On the side of a robot's rotating base, two cables and an air tube come down from above and must pass into a conduit in front. This part encloses the turn.

- It stands on a closed, vertical, machined iron pad. Datum: on the pad's face, in the middle of its four threads (6 mm above the pad's own middle), u forward, v up, w outward.
- The pad has M5 threads at u ±31, v ±45. A rubber gasket, 0.8 mm thick when squeezed, lies between.
- From above come cables of 12 and 11 mm, through M20 × 1.5 glands 24 mm across flats, and a 6 mm tube through an M16 × 1.5 gland 19 mm across flats. Gland threads are 7 mm long.
- The conduit's elbow fitting has an M32 × 1.5 thread, enters from the front and turns up.
- The cables may bend to a 46 mm radius.
- Coolant splashes on it: IP54.
- 300 a year; no money for metal dies.

The lines need a sealed box deep enough for two M20 glands in a row, with room for a 12 mm cable to turn. At 300 a year without dies, it is sand cast in A356, with 1.5° of draft.

It is 84 × 112 mm at the rim and stands 72 mm off the pad. The gland face is at v = 53 and the conduit port at v = −22. That leaves 75 mm of height for the 46 mm bend. The M20 ports lie 29 mm apart, so that 24 mm hexagons, 27.7 mm over their corners, can turn. The M16 port sits beside them, halfway between.

Walls are about 8 mm thick. Facing the ports leaves about 6 mm, four turns of thread. The roof is 5 mm.

Four pillars in the corners carry M5 × 70 screws right through to the pad. They clamp the rim on its gasket without bending the roof, and their heads are sunk 10 mm. Rim and port faces are milled; the rest stays as cast under the paint.

CAD program (FreeCAD, mm):

```python
"""Cable box."""

import math
import FreeCAD as App
import Part
from FreeCAD import Vector

STOCK = 3  # on cast faces that are machined
DRAFT = 1.5
CLEARANCE = {5: 5.5}
COUNTERBORE = {5: 9.5}
GASKET_SET = 0.8


def corners(width, height):
    return tuple((a * width / 2, b * height / 2) for a, b in ((1, 1), (-1, 1), (-1, -1), (1, -1)))


def pad(width, height, radius, z=0):
    """The outline of a rounded rectangle, centred on the Z axis."""
    x, y = width / 2, height / 2
    edges = []
    start = Vector(x, -y + radius, z)
    for i, (cx, cy) in enumerate(corners(width - 2 * radius, height - 2 * radius)):
        first, middle, last = (
            Vector(cx + radius * math.cos(math.radians(a)), cy + radius * math.sin(math.radians(a)), z)
            for a in (90 * i, 90 * i + 45, 90 * i + 90))
        edges.append(Part.LineSegment(start, first).toShape())
        edges.append(Part.Arc(first, middle, last).toShape())
        start = last
    return Part.Wire(edges)


def drawn(width, height, corner, z, rise, radius):
    """An outline drawn up from a height, with draft and a rounded top edge."""
    inset = rise * math.tan(math.radians(DRAFT))
    bottom = pad(width, height, corner, z)
    top = pad(width - 2 * inset, height - 2 * inset, corner - inset, z + rise)
    solid = Part.makeLoft([bottom, top], True, True)
    rim = [e for e in solid.Edges if e.CenterOfMass.z > z + rise - 0.01]
    return solid.makeFillet(radius, rim)


def port(at, way, m, fine, wall):
    """A fine thread right through a wall, drilled deeper than the thread and ending in the drill's point."""
    depth = wall + 2 * fine
    drilled = wall + 4 * fine
    drill = m - fine
    point = drill / 2 / math.tan(math.radians(70))
    down = way * -1
    return [
        Part.makeCylinder(m / 2, depth, at, down),
        Part.makeCylinder(drill / 2, drilled, at, down),
        Part.makeCone(drill / 2, 0, point, at + down * drilled, down),
    ]


CONDUIT_PORT = (32, 1.5)
SMALL_GLAND, TRUNK_GLAND = (16, 1.5), (20, 1.5)
BOX, BOX_DEPTH, BOX_WALL = (84, 112), 72, 5
BOX_SCREWS = corners(BOX[0] - 22, BOX[1] - 22)
BOX_CONDUIT_ON = Vector(BOX[0] / 2 - 3, -22, 38)
BOX_GLANDS_ON = BOX[1] / 2 - 3
BOX_GLANDS = ((TRUNK_GLAND, (-12, 22)), (TRUNK_GLAND, (-12, 51)), (SMALL_GLAND, (13, 36.5)))


def cable_box_outer():
    return drawn(BOX[0], BOX[1], 12, -STOCK, BOX_DEPTH + STOCK, 5)


def cable_box_room():
    room = drawn(BOX[0] - 2 * BOX_WALL - 6, BOX[1] - 2 * BOX_WALL - 6, 6, -STOCK, BOX_DEPTH - BOX_WALL + STOCK, 4)
    for x, y in BOX_SCREWS:
        room = room.cut(Part.makeCone(7, 9, BOX_DEPTH + STOCK, Vector(x, y, -STOCK)))
    return room


box = cable_box_outer().cut(cable_box_room())

# gasket rim
rim_depth = STOCK + 2
cutters = [Part.makeBox(BOX[0] + 10, BOX[1] + 10, rim_depth,
                        Vector(-BOX[0] / 2 - 5, -BOX[1] / 2 - 5, GASKET_SET - rim_depth))]

# conduit face and port
cutters.append(Part.makeCylinder(22, 4, BOX_CONDUIT_ON, Vector(1, 0, 0)))
cutters += port(BOX_CONDUIT_ON, Vector(1, 0, 0), *CONDUIT_PORT, 9)

# gland face and ports
gland_face = Part.Face(pad(56, 62, 11)).extrude(Vector(0, 0, 4))
gland_face.Placement = App.Placement(Vector(-1, BOX_GLANDS_ON, 36.5), App.Rotation(Vector(1, 0, 0), -90))
cutters.append(gland_face)
for gland, (x, z) in BOX_GLANDS:
    cutters += port(Vector(x, BOX_GLANDS_ON, z), Vector(0, 1, 0), *gland, 8)

# screw holes and counterbores
for x, y in BOX_SCREWS:
    cutters.append(Part.makeCylinder(CLEARANCE[5] / 2, BOX_DEPTH - 10, Vector(x, y, 0)))
    cutters.append(Part.makeCylinder(COUNTERBORE[5] / 2, 10, Vector(x, y, BOX_DEPTH - 10)))

for cutter in cutters:
    box = box.cut(cutter)

result = box.removeSplitter()
Part.show(result)
```
